- Closes the left side of a robot's upper body, between two plastic corner shells.
- Datum: middle plane for x (outward), drive axle for y (front negative), floor for z.
- The shells' outer face is at x = 330, from z = 387 to 523, with a top edge radius of 24. Their full outline stops at y = -245.5 and 211.5.
- Beyond those ends, each shell has a recess 2 mm deep, up to z = 498, reaching to y = -312 and 224.
- Screw bosses for 3.5 mm tapping screws, at (y, z): (-298, 402), (-298, 480), (-264, 441), (176, 441), (210, 402), (210, 480). A bracket has an M5 thread at (176, 407).
- A guide slides outward above the panel. Its underside is at z = 524, and its outer face moves from x = 310 to 350. Two ribs, 6 mm thick, at y = -181 and 139, carry it from below, behind the panel; their outer edge moves from x = 266 to 306.
- 50 a year; knocks from trolleys.

Between the shells, the panel has to continue their rounded edge. At its ends, it has to lie flat in their recesses. One sheet does both: 2 mm 5052, laser-cut, rolled along its top and powder coated.

From y = -245 to 211 the top curls inward at a 24 mm outer radius, in line with the shells. The curl ends just short of level, near x = 310 and below z = 523, so the guide passes about 1 mm above it. Fully out, the guide's ribs stop 3.6 mm short of the curl's edge; run on to level, the curl would meet them at x = 306.

At both ends the sheet stays flat and stops at z = 497. It fills the 2 mm recess flush, with a 1 mm seam.

Six 4 mm holes take the tapping screws, three at each end, so each end is held near its corners and further in. A 5.5 mm hole takes the M5 screw into the bracket, which ties the panel to the metal structure and not only to plastic.

CAD program (CadQuery, mm):

```python
"""Left side panel."""

import math
import cadquery as cq

HALF_WIDTH = 330
SKIN_T = 2
SHELL = (387, 523, -1, -13)
SHELL_TOP = SHELL[1]
SHELL_R = 24
SIDE_PANEL_Y, SIDE_PANEL_HALF, SIDE_PANEL_Z, SIDE_PANEL_TOP, LIP_Y = -44, 267, 441, 497, (-245, 211)
SIDE_PANEL_HOLES = [(254, 39), (254, -39), (220, 0)]
SIDE_BRACKET_Y = 176
SHELL_SCREW_Z = 407
CLEAR = {3: 3.4, 4: 4.5, 5: 5.5, 6: 6.6, 8: 9}
FAR = 1000
CORNER_R = 3

SIDE_PANEL_ENDS = (SIDE_PANEL_Y - SIDE_PANEL_HALF, SIDE_PANEL_Y + SIDE_PANEL_HALF)
FRONT_PANEL_SCREWS = [(SIDE_PANEL_Y - y, SIDE_PANEL_Z + z) for y, z in SIDE_PANEL_HOLES]
REAR_PANEL_SCREWS = [(SIDE_PANEL_Y + y, SIDE_PANEL_Z + z) for y, z in SIDE_PANEL_HOLES]


def make_left_side_panel():
    """Screwed into the rebates of the corner shells; under the guide its top follows the shell's edge."""
    (front, back), centre, top = SIDE_PANEL_ENDS, (HALF_WIDTH - SHELL_R, SHELL_TOP - SHELL_R), SIDE_PANEL_TOP
    inner_r = SHELL_R - SKIN_T
    end_angle = math.atan2(48, 8)

    def on_bend(radius, angle):
        return (centre[0] + radius * math.cos(angle), centre[1] + radius * math.sin(angle))

    # bent sheet, its upper end cut square to the bend
    sheet = (
        cq.Workplane("XZ", origin=(0, front, 0))
        .moveTo(HALF_WIDTH, SHELL[0])
        .lineTo(HALF_WIDTH, centre[1])
        .threePointArc(on_bend(SHELL_R, end_angle / 2), on_bend(SHELL_R, end_angle))
        .lineTo(*on_bend(inner_r, end_angle))
        .threePointArc(on_bend(inner_r, end_angle / 2), (HALF_WIDTH - SKIN_T, centre[1]))
        .lineTo(HALF_WIDTH - SKIN_T, SHELL[0])
        .close()
        .extrude(front - back)
    )

    # side view: only the lip rises above the panel's top
    side = (
        cq.Workplane("YZ")
        .moveTo(front, 0)
        .lineTo(back, 0)
        .lineTo(back, top - CORNER_R)
        .tangentArcPoint((back - CORNER_R, top), relative=False)
        .lineTo(LIP_Y[1], top)
        .lineTo(LIP_Y[1], FAR)
        .lineTo(LIP_Y[0], FAR)
        .lineTo(LIP_Y[0], top)
        .lineTo(front + CORNER_R, top)
        .tangentArcPoint((front, top - CORNER_R), relative=False)
        .close()
        .extrude(FAR)
    )

    screws = cq.Workplane("YZ").pushPoints(FRONT_PANEL_SCREWS + REAR_PANEL_SCREWS).circle(4 / 2).extrude(FAR)
    bracket_screw = cq.Workplane("YZ").center(SIDE_BRACKET_Y, SHELL_SCREW_Z).circle(CLEAR[5] / 2).extrude(FAR)
    return sheet.intersect(side).cut(screws).cut(bracket_screw)


result = make_left_side_panel()
```
